Where a folding arm joins the frame of a spraying drone, its cables pass through a 20 mm hole in a 2 mm beam web and on through a 4.5 mm cast flange, whose hole widens from 20 to 20.5 mm toward the arm. The bundle is 9.5 mm thick and already carries its plugs when this part is fitted. The arm folds through 125 degrees about an axis 39.5 mm beyond the flange, so the cables bend there every day. Protect them from the edges, hold them in place and keep out spray water; 40,000 a year.

Two metal edges, a moving bundle and wash water call for a rubber grommet. EPDM stands weather and water, and compression moulding suits a small round shape with undercuts, because the rubber strips off the tool.

The 21 mm waist is 6.5 mm long, the web and flange together. On the frame side a lip of 23 mm tapers to 21 mm, so it can be pushed through the holes. On the arm side a 24 mm collar, 1.5 mm thick, stops it.

The bore is as wide as the bundle, 9.5 mm, over a length of 4.5 mm. Toward the arm it flares to 13.5 mm, so that the cables bend over a slope and not over a corner. The plugs wouldn't pass the bore, so the grommet is slit to go over the bundle, and the hole has to hold the slit shut. A 20 mm waist would be no larger than the hole in the web and up to 0.5 mm smaller than the one in the flange, so nothing would squeeze it: water would get past and the cables could slide in the bore. The waist is therefore 21 mm. The web squeezes the rubber by 0.5 mm all round and the wide end of the flange by 0.25 mm, which shuts the slit and presses the bore onto the bundle.

The round bore alone would leave the gaps between the cables open to water. So the fitter works neutral-cure silicone sealant into them where the bore will grip, closes the grommet over the bundle and pushes it home while the sealant is wet.

The model, in CadQuery:

```python
"""Cable grommet."""

import cadquery as cq

BEAM_WEB = 2
CABLE_HOLE = 20
BUNDLE_D = 9.5  # sealant fills the gaps between its cables
ROOT_FLANGE = 4.5
SQUEEZE = 0.5  # of the waist in the web's hole, all round; it holds the slit shut


def turned(profile):
    """Revolves a profile of (radius, z) corners about z."""
    return cq.Workplane("XZ").polyline(profile).close().revolve(360, (0, 0), (0, 1))


def make_cable_grommet():
    """A grommet through the beam's web and the root's flange, which grips the arm's cables. It is slit to go over them, and drawn shut"""
    r, grip = CABLE_HOLE / 2, BEAM_WEB + ROOT_FLANGE
    return turned([
        (BUNDLE_D / 2 + 1, -2),
        (r + 0.5, -2),
        (r + 1.5, 0),
        (r + SQUEEZE, 0),
        (r + SQUEEZE, grip),
        (r + 2, grip),
        (r + 2, grip + 1.5),
        (BUNDLE_D / 2 + 2, grip + 1.5),
        (BUNDLE_D / 2, grip - 2),
        (BUNDLE_D / 2, 0),
    ])


result = make_cable_grommet()
```
